Design the removable left wing of a tailless drone that balances at y = 448. x is outboard from the centre plane, y aft of the nose, z up.

Its root rib ends at x = 207, on a section with its leading edge at y 330 and a 310 chord, 33 thick. The tip may reach x = 1,000.

It houses:
- sockets, 14 mm at y 492, z 68.5 to x 390, and 10 mm at y 395, z 72 to x 280
- an 8 mm spar from (205, 421) to (850, 618), z 68.5, tied to the larger socket at x 325 to 365
- a servo on a 60 x 56 cover at (582, 582), turned 12°, its arm standing out through the top to drive a horn 143 mm along the hinge line, and its lead from the root, where the plug needs a port 24 x 12 at y 520, z 72
- a plywood lock tab that holds the wing on, 20 mm wide and 3 thick, at y 456, z 65.5 to 68.5, to x 255

The elevon's hinge line runs from (447, 622) to (860, 710), with three hinges 30, 178 and 393 mm along it, their leaves 16 mm wide, 14 long and 0.8 thick. A 4 mm cover closes the underside from x 208 to 885.

Lift is 54 N at x = 530; the tubes take the bending. We need 500 a year.

Without a tail, the wing must trim itself. It is swept back by about 20°, twisted 3.9° nose-down toward the tip, and has a reflexed section. The chord falls from 310 to 186 mm before a rounded tip at x = 975.

The tubes carry the bending, so the panel is a shaped shell of moulded bead foam. Bead foam for such wings weighs 30 to 60 kg/m³, so a solid panel, of about 3 litres, would weigh 90 to 180 g. Nine cells make it lighter: they open from below, under a roof of 4.2 mm, with ribs of roughly 5 to 7 mm between them. A rebate 4 mm deep takes the cover flush.

Tubes, servo and lead go in from below. The tubes lie in round-topped channels with 0.05 mm for glue, and the servo's pocket and the lead's slot open the same way, so one direction of draw forms them all. The trailing edge is 3.2 mm thick, so that the beads fill it. Hinge slits, 1 mm wide and 16 deep, are sawn after moulding, as so thin a core would be weak.

The model, in build123d:

```python
"""Left wing panel."""

from functools import cache
from math import copysign, cos, pi, radians, sqrt, tan
from build123d import *

DRAFT = 2
CORE_DRAFT = 1
ROOF, SKIN = 4.2, 4  # foam over and under the wing's cells
EDGE = 3.2  # every trailing edge is thick enough for the beads to fill
GLUE = 0.05  # bond line
SEAM = 0.6  # open joint round a cover
CUT_PLAY = 0.3  # across a laser-cut, printed or drilled seat
ROOT_X, JOINT_X, CREASE_X, TIP_X = 100, 205, 410, 975
WING_ROWS = [  # x, leading edge y, chord, leading edge z, incidence, thickness
    (ROOT_X, 280, 390, 72, 0.9, 42),
    (120, 298, 358, 73, 0.7, 37),
    (150, 310, 336, 74, 0.5, 35),
    (JOINT_X, 330, 310, 73, 0.5, 33),
    (300, 364, 284, 65, -0.9, 29),
    (CREASE_X, 403, 262, 57, -2.0, 26),
    (450, 417, 256, 56, -2.3, 25),
    (660, 491, 227, 58, -3.0, 22),
    (870, 565, 197, 62, -3.4, 18),
    (915, 586, 186, 65, -3.4, 16),
    (945, 625, 152, 69, -3.4, 13),
    (965, 684, 96, 72, -3.4, 8),
    (TIP_X, 736, 42, 75, -3.4, 3),
]
PANEL_STATIONS = [*range(JOINT_X, 850, 40), 880, 905, 924, 940, 952, 962, 969, TIP_X]
FOIL_POINTS = 41
CAMBER, REFLEX_FROM = 1.8, 0.75  # of the section
CREASE_W, CREASE_DEEP = 1.2, 0.5
TIP_SEAM = (860, 660, 82, CREASE_W)  # x, y, width, length of the fine seam ahead of the elevon's outer end
SPAR_COVER_PLAN = [(208, 0.08), (885, 0.09), (885, 0.64), (628, 0.66), (628, 0.345), (537, 0.345), (537, 0.69), (208, 0.76)]  # x, share of chord
REBATE_RUN_OUT = 6  # past the spar cover's root edge
WING_CELLS = [  # inner x, outer x, front at each of them and rear as shares of the chord
    (290, 404, 0.11, 0.11, 0.26),
    (410, 560, 0.11, 0.11, 0.26),
    (566, 720, 0.11, 0.115, 0.26),
    (726, 878, 0.115, 0.12, 0.255),
    (216, 300, 0.56, 0.50, 0.72),
    (306, 404, 0.49, 0.40, 0.69),
    (410, 531, 0.345, 0.345, 0.66),
    (634, 748, 0.345, 0.345, 0.62),
    (754, 878, 0.345, 0.35, 0.61),
]
LEAD_SLOT = [(200, 520), (300, 523), (570, 580)]  # way of the servo lead
LEAD_SLOT_W = 11
LEAD_SLOT_TOP = 70
LEAD_PORT = (520, 72, 24, 12)  # y, z, width, height of the plug's way through the wing joint
JOINERS = {"main": (492, 68.5, 12, 390), "front": (395, 72, 8, 280)}  # y, z, diameter, x of the socket's end
TUBE_WALL = 1
SPAR_D, SPAR_Z, SPAR_ENDS = 8, JOINERS["main"][1], [(JOINT_X, 421), (850, 618)]
TIE_X, TIE_L, TIE_WALL, TIE_WEB = 325, 40, 1.2, 7  # at 4 g the spar lifts its tie with 125 N and bears down on the root rib with 71
RIB_T = 2
PANEL_START = JOINT_X + RIB_T
PLY = 3
TAB_X, TAB_Y, TAB_Z, TAB_W = (180, 255), 456, 65.5, 20
HINGE_ENDS = [(447, 622), (860, 710)]  # x, y
HINGE_GAP, HINGE_LAND, HINGE_BEVEL, END_GAP = 1.2, 2.4, 16, 2
HORN_AT = 143  # along the hinge from its inner end
HINGES_AT = (-113, 35, 250)  # from the horn
LEAF_W = 16
KNUCKLE_D = 2.6
SLIT_D, SLIT_W, SLIT_DEEP = 50, 1, 16  # each leaf is glued on both faces in a sawn slit
SERVO_AT = (-60, 1)  # shaft from the hinge: aft along the chord, and up
SERVO_L = 30
SERVO_W = 10
SERVO_NOSE = 7.5
ARM_SLOT = (1, -58, 11, 38)  # x, y from the horn, width, length
SERVO_COVER, SERVO_COVER_X, SERVO_COVER_Z = (60, 56, 1.5), -19, -7.6  # the servo is screwed to its cover
SERVO_POCKET = (52, 46)
SERVO_FRAME_T = 1.2


def faired(rows, at):
    """The row at a station, on smooth curves through the given rows that never overshoot them."""
    steps = [b[0] - a[0] for a, b in zip(rows, rows[1:])]
    rates = [[(v - u) / h for u, v in zip(a, b)] for a, b, h in zip(rows, rows[1:], steps)]
    inner = ([2 * p * q / (p + q) if p * q > 0 else 0 for p, q in zip(a, b)] for a, b in zip(rates, rates[1:]))
    slopes = [rates[0], *inner, rates[-1]]
    k = sum(row[0] <= at for row in rows[1:-1])
    h = steps[k]
    t = (at - rows[k][0]) / h
    return [
        (1 - t) ** 2 * ((1 + 2 * t) * a + t * h * p) + t * t * ((3 - 2 * t) * b + (t - 1) * h * q)
        for a, b, p, q in zip(rows[k], rows[k + 1], slopes[k], slopes[k + 1])
    ][1:]


def slope(angle):
    return tan(radians(angle))


def foil_half(c):
    """Half thickness of a NACA four-digit section of unit thickness, at the share c of its chord."""
    return 5 * (0.2969 * sqrt(c) - 0.126 * c - 0.3516 * c**2 + 0.2843 * c**3 - 0.1036 * c**4)


def round_foil(count=FOIL_POINTS):
    """Chord shares and sides from the trailing edge over the top to the nose, and back beneath."""
    turns = [2 * pi * (k + 0.5) / count for k in range(count)]
    return [((1 + cos(t)) / (1 + cos(turns[0])), copysign(1, pi - t)) for t in turns]


def wing_point(x, c, side):
    """On the upper (1) or lower (-1) surface, or on the chord (0)."""
    lead, chord, height, incidence, thick = faired(WING_ROWS, x)
    z = height - c * chord * slope(incidence)
    if side:
        z += thick * foil_half(c) * (side + CAMBER * sqrt(c) * (1 - c) * (REFLEX_FROM - c)) + side * c * EDGE / 2
    return Vector(x, lead + c * chord, z)


def wing_z(x, y, side):
    lead, chord, *_ = faired(WING_ROWS, x)
    return wing_point(x, (y - lead) / chord, side).Z


def foil_wire(points):
    """A section with a blunt trailing edge."""
    return Wire([Edge.make_spline(points, parameters=list(range(len(points)))), Edge.make_line(points[-1], points[0])])


def corners(x, y, width, length):
    return [(x + i * width / 2, y + j * length / 2) for i, j in ((-1, -1), (1, -1), (1, 1), (-1, 1))]


def grown(outline, by):
    """An anticlockwise polygon with each side moved outward."""
    moved = []
    for before, here, after in zip(outline[-1:] + outline, outline, outline[1:] + outline):
        a, b = (Vector(q[1] - p[1], p[0] - q[0]).normalized() for p, q in ((before, here), (here, after)))
        corner = Vector(here) + (a + b) * (by / (1 + a.dot(b)))
        moved.append((corner.X, corner.Y))
    return moved


def pocket(outline, floor, mouth, draft=DRAFT):
    """A drafted prism: the outline at the height of its floor, wider at its mouth."""
    levels = ((outline, floor), (grown(outline, abs(mouth - floor) * slope(draft)), mouth))
    return Solid.make_loft([Wire.make_polygon([(x, y, z) for x, y in ring]) for ring, z in levels], ruled=True)


def skin_groove(skin, outline, deep):
    """A groove of even depth in an upper surface."""
    return pocket(outline, 72, 105, CORE_DRAFT).cut(Pos(0, 0, -deep) * skin).solids().sort_by(Axis.Z)[-1]


def spot(frame, *point):
    return list((frame * Location(point)).position)


ALONG_X = Plane.YZ.location
HINGE_IN, HINGE_OUT = (Vector(x, y, wing_z(x, y, 0)) for x, y in HINGE_ENDS)
HINGE_WAY = (HINGE_OUT - HINGE_IN).normalized()
LEVEL_HINGE = Plane(HINGE_IN + HINGE_WAY * HORN_AT, HINGE_WAY, HINGE_WAY.cross(Vector(-HINGE_WAY.Y, HINGE_WAY.X))).location
CHORD = LEVEL_HINGE * Rot(-faired(WING_ROWS, LEVEL_HINGE.position.X)[3], 0, 0)
SERVO_BAY = CHORD * Pos(SERVO_COVER_X, SERVO_AT[0] + SERVO_NOSE - SERVO_L / 2, SERVO_COVER_Z)
SPAR_RUN = Vector(SPAR_ENDS[1]) - Vector(SPAR_ENDS[0])
SPAR = Plane((*SPAR_ENDS[0], SPAR_Z), (-SPAR_RUN.Y, SPAR_RUN.X, 0), SPAR_RUN).location
SPAR_L = round(SPAR_RUN.length)
TIE = Pos(TIE_X, *JOINERS["main"][:2])
TIE_COLLARS = [(TIE * ALONG_X, JOINERS["main"][2] + 2 * TUBE_WALL), (SPAR * Pos(0, 0, (TIE_X - JOINT_X) * SPAR_L / SPAR_RUN.X), SPAR_D)]  # place, tube
WING_TUBES = [  # place, diameter and length of all that lies in a channel of the panel
    *[(Pos(JOINT_X, y, z) * ALONG_X, d + 2 * TUBE_WALL, half - JOINT_X + 1) for y, z, d, half in JOINERS.values()],
    (SPAR, SPAR_D, SPAR_L + 1),
]
TIE_SEATS = [(place * Pos(0, 0, -1), d + CUT_PLAY + 2 * TIE_WALL, TIE_L + 2) for place, d in TIE_COLLARS]


def wing_loft(stations):
    return Solid.make_loft([foil_wire([wing_point(x, c, side) for c, side in round_foil()]) for x in stations])


@cache
def panel_skin():
    return wing_loft(PANEL_STATIONS)


def plan(x, c):
    return x, wing_point(x, c, 0).Y


def elevon_bounds(side):
    """The cut-out in the wing (1) or the elevon within it (-1): a land on the chord, bevelled above and below."""
    levels = []
    for z in (-15, -HINGE_LAND / 2, HINGE_LAND / 2, 15):
        rise = abs(z) - HINGE_LAND / 2
        front, end = -side * (HINGE_GAP / 2 + rise * slope(HINGE_BEVEL)), side * (END_GAP / 2 + rise * slope(DRAFT))
        inner, outer, skew = -HORN_AT - end, (HINGE_OUT - HINGE_IN).length - HORN_AT + end, HINGE_WAY.Y / HINGE_WAY.X
        levels.append(Wire.make_polygon([(x + y * skew, y, z) for x, y in ((inner, front), (outer, front), (outer, 80), (inner, 80))]))
    return CHORD * Solid.make_loft(levels, ruled=True)


def knuckle_notches():
    return [CHORD * pocket(corners(x, 0, LEAF_W + 1, KNUCKLE_D), 9, -12) for x in HINGES_AT]


def hinge_slits(side):
    """Sawn on the chord, into the wing (1) or the elevon (-1)."""
    return [CHORD * Solid.make_cylinder(SLIT_D / 2, SLIT_W, Plane((x, side * (SLIT_D / 2 - SLIT_DEEP), -SLIT_W / 2))) for x in HINGES_AT]


def tube_channel(place, diameter, length):
    """A round-topped slot, open below, for a tube along the z of its place."""
    r, deep = diameter / 2 + GLUE, 24
    with BuildPart() as channel:
        with BuildSketch(Plane(place)):
            with BuildLine():
                ThreePointArc((r, 0), (0, r), (-r, 0))
                Polyline((-r, 0), (-r - deep * slope(DRAFT), -deep), (r + deep * slope(DRAFT), -deep), (r, 0))
            make_face()
        extrude(amount=length)
    return channel.part


def spar_cover_bounds(play):
    outline = [plan(x, c) for x, c in SPAR_COVER_PLAN]
    if play:  # the rebate runs out at the root, each wall along its own swept line
        outline = grown(outline, play)
        for root, outer in ((0, 1), (-1, -2)):
            (x, y), (far_x, far_y) = outline[root], outline[outer]
            outline[root] = (x - REBATE_RUN_OUT, y - REBATE_RUN_OUT * (far_y - y) / (far_x - x))
    return pocket(outline, 75, 40)


def under_skin(bounds, lift):
    """What lies within the bounds under the panel's lower surface, were that so much higher."""
    return bounds.cut(Pos(0, 0, lift) * panel_skin()).solids().sort_by(Axis.Z)[0]


@cache
def panel_top():
    """The left panel with all that its upper mould half forms."""
    with BuildPart() as panel:
        add(panel_skin())
        split(bisect_by=Plane.YZ.offset(PANEL_START))
        add(elevon_bounds(1), mode=Mode.SUBTRACT)
        with BuildSketch(Plane.YZ.offset(CREASE_X)):
            with BuildLine():
                top = [wing_point(CREASE_X, c, 1) for c, side in round_foil() if side > 0 and 0.01 < c < 0.96]
                floor = Spline([(p.Y, p.Z - CREASE_DEEP) for p in top])
                Polyline(floor @ 1, (top[-1].Y, 100), (top[0].Y, 100), floor @ 0)
            make_face()
        extrude(amount=CREASE_W / 2, both=True, mode=Mode.SUBTRACT)
        add(skin_groove(panel_skin(), corners(*TIP_SEAM), CREASE_DEEP), mode=Mode.SUBTRACT)
    return panel.part


def tie_web():
    """The outline of the spar tie between the axes of its collars."""
    socket, spar = ([tuple(spot(TIE.inverse() * place, 0, 0, along)[:2]) for along in (0, TIE_L)] for place, _ in TIE_COLLARS)
    return spar + socket[::-1]


@cache
def panel_pockets():
    """All that is sunk into the left panel from below."""
    rebate = under_skin(spar_cover_bounds(SEAM / 2), SKIN)
    roof = Pos(0, 0, -ROOF) * panel_skin()
    cells = []
    for inner, outer, front_in, front_out, rear in WING_CELLS:
        column = pocket(grown([plan(inner, front_in), plan(outer, front_out), plan(outer, rear), plan(inner, rear)], -1), 95, 42)
        cells.append((column & roof).solid())
    channels = [tube_channel(*tube) for tube in WING_TUBES + TIE_SEATS]
    channels.append(TIE * pocket(grown(tie_web(), 0.5), TIE_WEB / 2 + GLUE, -24, CORE_DRAFT))
    tab = pocket(corners((JOINT_X + TAB_X[1]) / 2, TAB_Y, TAB_X[1] - JOINT_X + 1, TAB_W + 0.4), TAB_Z + PLY, 44)
    lead = pocket([(x, y - LEAD_SLOT_W / 2) for x, y in LEAD_SLOT] + [(x, y + LEAD_SLOT_W / 2) for x, y in LEAD_SLOT[::-1]], LEAD_SLOT_TOP, 43)
    port = pocket(corners(JOINT_X + 8, LEAD_PORT[0], 20, LEAD_PORT[2]), LEAD_PORT[1] + LEAD_PORT[3] / 2, 44)
    servo = [
        SERVO_BAY * pocket(grown(corners(0, 0, *SERVO_COVER[:2]), SEAM / 2), SERVO_FRAME_T, -12),
        SERVO_BAY * pocket(corners(0, 0, *SERVO_POCKET), SERVO_AT[1] + SERVO_W / 2 + CUT_PLAY - SERVO_COVER_Z, -13),
        CHORD * pocket(corners(*ARM_SLOT), 16, -20),
    ]
    return [rebate, *cells, *channels, tab, lead, port, *servo, *knuckle_notches()]


@cache
def make_left_wing_panel():
    with BuildPart() as panel:
        add(panel_top())
        add(panel_pockets(), mode=Mode.SUBTRACT)
        add(hinge_slits(1), mode=Mode.SUBTRACT)
    return panel.part


result = make_left_wing_panel()
```
